Eight places in a small aircraft need a 16 mm tube held against a 3 mm plywood plate, with the tube's axis parallel to the plate and 18 mm from its face. The plate has two 4.5 mm holes, 25 mm apart, one on each side of the tube, and can be reached only from its far side once the tube is in. Four of the tubes are landing legs, which push sideways with about 430 N in a hard landing; 16 clamps are needed a year.

Only the plate's far side is open, so the same screws must fix the clamp and close it on the tube. Two M4 screws come through the plate. They pass freely as far as the tube's axis and are threaded below it. A 2 mm slit on one side lets its screw draw the bore shut, while the other side stays whole and keeps the clamp in one piece.

The body is 36 × 29 mm and 8 mm thick, milled from flat 6061-T6 bar. It reaches 18 mm up to the plate and 11 mm down, which leaves 3 mm of metal under the tube.

The bore is 16.05 mm, so the tube slides in before tightening, and both its edges have a 0.5 mm lead-in. The screw holes leave about 2 mm beside the bore.

The model, in CadQuery:

```python
"""Tube clamp."""

import cadquery as cq

HOLE = {3: 3.4, 4: 4.5, 5: 5.5, 8: 9}  # clearance holes
STRUT_D = 16
CLAMP_T, CLAMP_RISE, SLIT, CLAMP_PLAY, LEAD_IN = 8, 18, 2, 0.05, 0.5
TUBE_CLAMP = (STRUT_D, 36, 11, 25)

size, width, below, pitch = TUBE_CLAMP

part = (
    cq.Workplane("YZ")
    .center(0, (CLAMP_RISE - below) / 2)
    .rect(width, CLAMP_RISE + below)
    .extrude(CLAMP_T / 2, both=True)
    .edges("|X")
    .fillet(2.5)
)

# A bore with its lead-in chamfer at both ends
part = (
    part.faces(">X")
    .workplane(origin=(0, 0, 0))
    .hole(size + CLAMP_PLAY)
    .edges("%CIRCLE")
    .edges(cq.selectors.RadiusNthSelector(-1))
    .chamfer(LEAD_IN)
)

slit = cq.Workplane("XY").box(CLAMP_T, width, SLIT).translate((0, width / 2, 0))
part = part.cut(slit)

# An M4 screw's way: clear as far as the slit, tapped beyond it
part = (
    part.faces(">Z")
    .workplane(origin=(0, 0, CLAMP_RISE))
    .pushPoints([(0, s * pitch / 2) for s in (-1, 1)])
    .cboreHole(4, HOLE[4], CLAMP_RISE)
)

result = part
```
